Sixteen of these are needed a year, two to a vehicle, to add lift round the rear of an oil-filled thruster at depths down to 3,000 m. Each belongs to one half of a tail cone, which parts along a plane through the axis and must lift off with its buoyancy. Distances run aft from the cone's front edge. The shell's inner face is an arc of 1,445 mm radius whose centre lies in that front plane, 1,217.5 mm beyond the axis. Another float ends at 465 mm and offers its rear face for bonding; a ring closes the space at 582 mm. Tape 1 mm thick holds the float to the shell. The thruster's bearing housing has a radius of 42 mm here, and sea water must flow along it to cool it.

Only a foam that stands 30 MPa will do, so it is syntactic foam of 0.42 kg/l, routed from a planed block. The piece holds about 2.6 l and lifts roughly 1.6 kg.

It is half a ring, 116 mm long, and ends 0.7 mm short of the closing ring. The outside follows the shell 1 mm inside its inner face, which leaves room for the tape. Its radius falls from 148 to 104 mm. The first 5 mm are straight, because the cutter's corner can't reach the curve there.

The bore has a radius of 48 mm. That keeps a 6 mm gap round the bearing housing for cooling water. The flat faces stop 0.7 mm short of the parting plane, so the two halves never touch and the cone can close. All faces can be cut from one side, and the front face stays flat for the bond.

The part in CadQuery (millimetres):

```python
"""Aft stern float. z runs aft from the vehicle's nose: the cone's front edge lies at z = 4380. The cone parts at y = 0."""

import math
import cadquery as cq

HULL_R = 232.5
SKIN = 5
CONE_FRONT = 4380
CONE_END = 5055
OGIVE = 1450  # radius of the tail cone's side
TAIL_RING_FRONT = 4962


def span(start, end):
    return end - start


def cone_radius(station, inset=0):
    return math.sqrt((OGIVE - inset) ** 2 - (station - CONE_FRONT) ** 2) - OGIVE + HULL_R


def cone_body(inset):
    stations = (CONE_FRONT, (CONE_FRONT + CONE_END) / 2, CONE_END)
    side = [(-cone_radius(s, inset), s - CONE_FRONT) for s in stations]
    return (
        cq.Workplane("YZ", origin=(0, 0, CONE_FRONT))
        .moveTo(*side[0])
        .threePointArc(side[1], side[2])
        .lineTo(0, side[2][1])
        .lineTo(0, 0)
        .close()
        .revolve(360, (0, 0), (0, 1))
    )


FLOAT_PLAY = 0.7
BOND = 0.05
TAPE = 1
MIDDLE_COURSE_BACK = 4845
# the bores leave a gap for the water that cools the thruster
AFT_COURSE = (MIDDLE_COURSE_BACK + BOND, TAIL_RING_FRONT - FLOAT_PLAY, 48)


def stern_block(front, back, bore):
    """Half a ring. It is straight for the first 5, where the cutter's corner can't reach."""
    length = span(front, back)
    half = cq.Workplane("XY", origin=(0, FLOAT_PLAY, front)).box(
        2 * HULL_R, HULL_R, length, centered=(True, False, False)
    )
    return (
        cq.Workplane("XY", origin=(0, 0, front))
        .circle(round(cone_radius(front + 5, SKIN + TAPE), 1))
        .circle(bore)
        .extrude(length)
        .intersect(half)
    )


result = stern_block(*AFT_COURSE).intersect(cone_body(SKIN + TAPE))
```
